On the carriage of a seam welder head, a belt turns the chuck that holds the work. The housing covers the belt drive and surrounds the chuck. Datum: top of the carriage plate, chuck axis; x right, y back, z up, mm.

- The plate is 254 x 195, centred, with M6 threads at x ±92.5, y ±66.5.
- The chuck is 160 across, from z 27 to 41. The spindle flange under it is 50 across.
- The nest on the chuck is 127 square, from z 42 up. Its corners turn on a circle 174 across.
- The large pulley's rim is 67 across and reaches z 18. The motor's pulley is at y −67.1.
- The belt tensioner, 74 wide and up to z 8, comes out at the front.
- A switch, M8, stands in the plate at x −44, y 27.5, with its tip at z 25.5. It senses the chuck and must stay in place when the housing is lifted off.
- The frame leaves room to x ±147.
- It bears no weld force, only hands.
- 30 a year.

The housing needs a round recess above and a room for the belt below, with a floor between. At 30 a year this is milled from one block of 6061-T6, 254 x 195 x 39 mm, and gold anodised.

- **Recess.** It is 162 mm across and 13.5 mm deep, so the chuck has 1 mm round it and 1.5 mm beneath, and stands 2 mm proud. The nest's corners reach past the recess and clear the housing's top by 3 mm.
- **Belt room.** It is 20.5 mm high, 2.5 mm more than the pulley's rim needs, under a 5 mm roof. Its plan is a cross with 8 mm outer walls. The four corners stay solid and take the M6 screws, whose heads are sunk.
- **Openings.** A 54 mm hole passes the spindle flange, and a notch of 74.4 x 8.2 mm the tensioner. The switch stands in a 9 mm hole with its tip level with the recess floor, so the housing lifts off over it.

A groove 30 mm wide runs from the front into the recess.

The model, in OpenSCAD:

```openscad
// Carriage housing.

$fn = 96;

SENSOR_GAP = 1.5;
CARRIAGE_W = 254;
CARRIAGE_D = 195;
PLATE_T = 20;
HOUSING_H = 39;
HOUSING_BOLTS = [185, 133];
HOUSING_SINK = 10;
GROOVE_X = 66;
GROOVE_W = 30;
GROOVE_L = 75;
GROOVE_DEEP = 11;
HOUSING_WALL = 8;
HOUSING_ROOF = 5;
HOUSING_ROOM = [156, 104];
HOUSING_ROOM_R = 12;
TENSIONER_W = 74;
TENSIONER_T = 14;
TENSIONER_Z = 14;
NOTCH_R = 2;
SPINDLE_FLANGE_D = 50;
CHUCK_D = 160;
CHUCK_Z = 47;
CHUCK_GAP = 1;
ZERO_SENSOR = [-44, 27.5];
CLEAR = [[3, 3.4], [4, 4.5], [5, 5.5], [6, 6.6], [8, 9]];
SINK_D = [[3, 6], [4, 8], [5, 9.5], [6, 11]];
CORNER = 1;
EDGE = 0.8;
eps = 0.01;

floor_z = CHUCK_Z - PLATE_T - SENSOR_GAP;

function grid(across, along) =
    [for (i = [-1, 1], k = [-1, 1]) [i * across / 2, k * along / 2]];

module rounded_rectangle(w, d, r) {
    offset(r = r) square([w - 2 * r, d - 2 * r], center = true);
}

module outline() {
    hull() {
        square([CARRIAGE_W - 2 * CORNER, CARRIAGE_D], center = true);
        square([CARRIAGE_W, CARRIAGE_D - 2 * CORNER], center = true);
    }
}

module block() {
    hull() {
        linear_extrude(HOUSING_H - EDGE) outline();
        intersection() {
            linear_extrude(HOUSING_H) offset(delta = -EDGE) outline();
        }
    }
}

// A through hole with a sunk head, from the top face down.
module counterbore(m, thick, sink) {
    translate([0, 0, -thick - eps])
        cylinder(d = lookup(m, CLEAR), h = thick + 2 * eps);
    translate([0, 0, -sink])
        cylinder(d = lookup(m, SINK_D), h = sink + eps);
}

difference() {
    block();

    translate([0, 0, floor_z])
        cylinder(d = CHUCK_D + 2 * CHUCK_GAP, h = HOUSING_H, $fn = 288);

    translate([GROOVE_X, -CARRIAGE_D / 2, HOUSING_H - GROOVE_DEEP])
        linear_extrude(GROOVE_DEEP + eps)
            rounded_rectangle(GROOVE_W, 2 * GROOVE_L, 6);

    // the belt tensioner ends in the front face
    translate([0, -CARRIAGE_D / 2 + 10, 0])
        rotate([90, 0, 0])
            linear_extrude(10 + eps)
                rounded_rectangle(TENSIONER_W + 0.4,
                                  2 * (TENSIONER_Z + TENSIONER_T - PLATE_T) + 0.4, NOTCH_R);

    // room for the belt drive
    translate([0, 0, -eps])
        linear_extrude(floor_z - HOUSING_ROOF + eps) {
            rounded_rectangle(HOUSING_ROOM[0], CARRIAGE_D - 2 * HOUSING_WALL, HOUSING_ROOM_R);
            rounded_rectangle(CARRIAGE_W - 2 * HOUSING_WALL, HOUSING_ROOM[1], HOUSING_ROOM_R);
        }

    translate([0, 0, -eps])
        cylinder(d = SPINDLE_FLANGE_D + 4 * CHUCK_GAP, h = HOUSING_H, $fn = 192);

    translate([ZERO_SENSOR[0], ZERO_SENSOR[1], -eps])
        cylinder(d = lookup(8, CLEAR), h = floor_z + 2 * eps);

    for (p = grid(HOUSING_BOLTS[0], HOUSING_BOLTS[1]))
        translate([p[0], p[1], HOUSING_H])
            counterbore(6, HOUSING_H, HOUSING_SINK);
}
```
